Inside a robot's wrist, a small servo motor drives a strain-wave gear whose case is open at the back. One part has to join them and close the grease room.

Datum: the motor's flange face.

- Motor: 60 mm square, pilot Ø50 × 3 mm, four M5 screws on Ø70 at its corners, driven from the motor's side. An O-ring lies in its flange, round the pilot.
- Gear case: rear face at 13 mm, opening Ø63, O-ring round the opening. Eight M3 threads at radius 38 mm, 20° to either side of the square's four mid-lines.
- The back of the gear case and this part sit in a Ø86 bore. The gear's input is clamped on the motor's shaft.
- The M3 screws are driven past the mounted motor.
- Motor torque 3.8 N m at peak; motor mass 1.6 kg.
- No grease may reach the motor. 300 pieces a year.

The gear's input sits directly on the motor's shaft, so the two must be concentric. The adapter is a turned ring whose Ø50 bore and Ø63 spigot are cut in one chucking. The loads are slight and the wrist should be light, so it is 6061-T6.

It is 13 mm thick, as the spacing asks. That is enough for M5 threads 8.5 mm long whose drilled holes still end inside the metal. A through hole would leak grease past the screws.

Eight M3 screws hold it to the gear. Their heads are sunk 4 mm in the motor's face and lie just outside the square frame, so a straight key reaches them. Both faces stay plain, because the O-ring grooves are in the neighbours.

The O-rings seal only the two joints. Through the Ø50 bore the grease still reaches the motor's shaft, and could creep along it into the motor and its brake. The adapter alone therefore doesn't keep the grease out: the motor is ordered with an oil seal on its shaft, its lip toward the gear. The seal may not stand out past the 3 mm pilot, because the gear's input begins 2 mm beyond it. Its drag takes a little of the motor's torque.

The outside is Ø85.6, slack in the Ø86 bore, so that the bore doesn't compete with the spigot.

The part in CadQuery (millimetres):

```python
"""Motor adapter."""

import math
import cadquery as cq

LEAD = 0.5  # lead-in chamfer of seats and spigots
PLAY = 0.04  # a spigot is this much under its seat
POINT = math.tan(math.radians(20))  # of a 140 degree drill


def polar(radius, angle):
    return radius * math.cos(math.radians(angle)), radius * math.sin(math.radians(angle))


PILOT = 50
MOTOR_SPOTS = [polar(70 / 2, 45 + 90 * k) for k in range(4)]
ADAPTER = (86 - 0.4, 13)  # diameter, thickness
MOUTH6, ADAPTER_SPOTS = 63, [polar(38, 90 * k + turn) for k in range(4) for turn in (-20, 20)]  # reducer 6 is open toward its motor

radius, bore, spigot = ADAPTER[0] / 2, PILOT / 2, (MOUTH6 - PLAY) / 2
end = ADAPTER[1] + 2

body = (
    cq.Workplane("XZ")
    .polyline([
        (radius - LEAD, 0), (radius, LEAD), (radius, ADAPTER[1]),
        (spigot, ADAPTER[1]), (spigot, end - LEAD), (spigot - LEAD, end),
        (bore + LEAD, end), (bore, end - LEAD), (bore, LEAD), (bore + LEAD, 0),
    ])
    .close()
    .revolve(360, (0, 0, 0), (0, 1, 0))
)

# M5 threads for the motor's screws
thread, length, pitch = 5, 8.5, 0.8
core, depth = 4.2 / 2, length + 3 * pitch
tap = (
    cq.Workplane("XZ")
    .polyline([
        (0, 0), (thread / 2, 0), (thread / 2, length),
        (core, length), (core, depth), (0, depth + core * POINT),
    ])
    .close()
    .revolve(360, (0, 0, 0), (0, 1, 0))
    .val()
)
taps = cq.Workplane("XY").pushPoints(MOTOR_SPOTS).eachpoint(lambda place: tap.moved(place), True)

# Counterbored clearance holes for M3 screws
result = (
    body.cut(taps)
    .faces("<Z")
    .workplane(origin=(0, 0, 0))
    .pushPoints(ADAPTER_SPOTS)
    .cboreHole(3.4, 7, 4)
)
```
